To find a robot joint's zero position, a fitter screws on a probe that pushes a sprung pin against the next link until it drops into a V notch. The pin's holder is wanted, five to a robot, 10,000 a year. Take the lug's face as z = 0, with z toward the link: the lug has an M6 thread 8.5 mm deep, then a 5 mm hole, and the link's surface passes at z 18. The pin is 2.47 mm thick with a 4.4 mm head; its return spring is 4 mm across and works in 5.5 mm under the head. The probe, and a protective cap 7.5 mm deep inside, fit an M8×1 thread. The notch is a V of 120°, and the pin leans along it by up to 35° from square to the link. The notch pushes the pin sideways as the joint creeps past, and the pin must not jam. Splashes reach the outside.

A pin that is pushed sideways jams if its guide is short, so the guide sets the shape. A nose 4.5 mm across runs on through the lug's 5 mm hole to z 13. With the bore behind it, the pin is guided over 16 mm and stands out 6 mm in the notch. A side force F at the tip then loads the guide with (22 + 6) / 16 = 1.75 F in all.

At the other end a 4.6 mm well, 6.5 mm deep, holds the spring and the pin's head inside the M8×1 stud, so the probe screws on right over them. A 10 mm hexagon between the threads takes a spanner and seats on the lug.

All of it lies on one axis, and 10,000 a year suits a bar lathe. I use free-cutting steel in hexagon bar, so the flats need no milling, and ream the bore. This steel rusts, so the hexagon, which the splashes reach, is painted; the threads, the seat and the bore are kept free of paint.

The model, in FreeCAD:

```python
"""Zeroing cartridge."""

import math
import FreeCAD as App
import Part
from FreeCAD import Vector

PITCH = {3: 0.5, 4: 0.7, 5: 0.8, 6: 1, 8: 1.25, 10: 1.5, 12: 1.75}
CARTRIDGE_AF = 10
CARTRIDGE_HEX = 2.5
CARTRIDGE_H = 9.5
CARTRIDGE_THREAD = 6
CARTRIDGE_LONG = 7
CARTRIDGE_WELL = (4.6, 6.5)
CARTRIDGE_NOSE = 13  # the greased pin is guided over 16 and stands out 6, so the notch lifts it at any friction up to 0.32
PROBE_THREAD = (8, 1)
GAUGE_D = 2.5


def circle_of(pcd, count, start=0):
    return [(pcd / 2 * math.cos(a := math.radians(start + 360 * k / count)), pcd / 2 * math.sin(a)) for k in range(count)]


def hexagon(across_flats, start, end):
    points = [Vector(x, y, start) for x, y in circle_of(across_flats / math.cos(math.pi / 6), 6)]
    return Part.Face(Part.makePolygon(points + points[:1])).extrude(Vector(0, 0, end - start))


def half(profile):
    points = [Vector(r, 0, z) for r, z in profile]
    return Part.Face(Part.makePolygon(points + points[:1]))


def stud(d, start, long, pitch=None):
    """The half section of a threaded end toward +z, behind its relief."""
    pitch = pitch or PITCH[d]
    root, relief = d / 2 - 0.75 * pitch, 2.5 * pitch
    return [(root, start), (root, start + relief), (d / 2, start + relief), (d / 2, start + long - 0.75 * pitch), (root, start + long), (0, start + long)]


NOSE_R = CARTRIDGE_THREAD / 2 - 0.75 * PITCH[CARTRIDGE_THREAD]
PROBE_STUD = stud(PROBE_THREAD[0], CARTRIDGE_HEX, CARTRIDGE_H - CARTRIDGE_HEX, PROBE_THREAD[1])
CARTRIDGE = [
    *((r, -z) for r, z in PROBE_STUD[::-1]),
    (0.6 * CARTRIDGE_AF, -CARTRIDGE_HEX),
    (0.6 * CARTRIDGE_AF, 0),
    *stud(CARTRIDGE_THREAD, 0, CARTRIDGE_LONG)[:-1],
    (NOSE_R, CARTRIDGE_NOSE),
    (0, CARTRIDGE_NOSE),
]
WELL_FLOOR = CARTRIDGE_WELL[1] - CARTRIDGE_H

cartridge = half(CARTRIDGE).revolve(Vector(0, 0, 0), Vector(0, 0, 1), 360)
cartridge = cartridge.common(hexagon(CARTRIDGE_AF, -CARTRIDGE_H, CARTRIDGE_NOSE))
well = Part.makeCylinder(CARTRIDGE_WELL[0] / 2, CARTRIDGE_WELL[1], Vector(0, 0, -CARTRIDGE_H))
bore = Part.makeCylinder(GAUGE_D / 2, CARTRIDGE_NOSE - WELL_FLOOR, Vector(0, 0, WELL_FLOOR))
cartridge = cartridge.cut(well).cut(bore).removeSplitter()

result = cartridge
Part.show(result)
```
